A pallet stop bar sticks out sideways from a machine's plinth. I need the piece that joins bar and plinth, two per machine, 600 a year.

Origin: the bar's centreline on the plinth's side face; y to the rear, z up.

- The bar is rectangular tube, 100 mm high and 40 mm deep, with its far end closed by welding.
- The plinth has M10 threads at y = -95 and -50, z = ±50. Its flat face ends at y = 25.
- A deck lip hangs over the joint, with its lower edge at z = 78. The floor is at z = -104.

Pallets push to the rear on the bar with up to 500 N, 905 mm out from the plinth. The bar must come off with ordinary tools.

The push makes 500 N × 0.905 m = 453 N m at the plinth. It pulls the bolts in front of the bar and presses the flange on the rear end of the plinth's flat face, with levers of 75 and 120 mm to the two bolt rows. The front row takes about 2.7 kN and the second 1.7 kN.

Those forces bend the flange at the bar's front wall with about 255 N m. A plate 150 mm high and 15 mm thick sees 45 MPa there; at 8 mm it would see about 160.

I laser cut it from S235, 150 mm square, which leaves 3 mm under the deck lip. The four bolt holes are 11 mm.

The bar is welded on and its far end is closed, so a 12 mm hole in line with the tube's middle lets the hot air out. The flange is coated together with the bar.

CAD program (CadQuery, mm):

```python
"""Bar flange. x runs to the rear, y up and z out from the plinth's side face; the bar's centreline is at x = 1250, y = 0."""

import cadquery as cq

CLEAR = {2: 2.4, 3: 3.4, 4: 4.5, 5: 5.5, 6: 6.6, 8: 9, 10: 11, 12: 13.5, 16: 17.5}
BAR_Y = 1230
BAR = (100, 40)
BAR_FLANGE = (150, 150, 15)
BAR_VENT = 12  # lets the air out of the tube while it is welded
BAR_BOLTS = [(y, z) for y in (1155, 1200) for z in (-50, 50)]

w, h, t = BAR_FLANGE
rear = BAR_Y + BAR[1] + 10

result = (
    cq.Workplane("XY")
    .moveTo(rear - w / 2, 0)
    .rect(w, h)
    .pushPoints(BAR_BOLTS)
    .circle(CLEAR[10] / 2)
    .pushPoints([(BAR_Y + BAR[1] / 2, 0)])
    .circle(BAR_VENT / 2)
    .extrude(t)
)
```
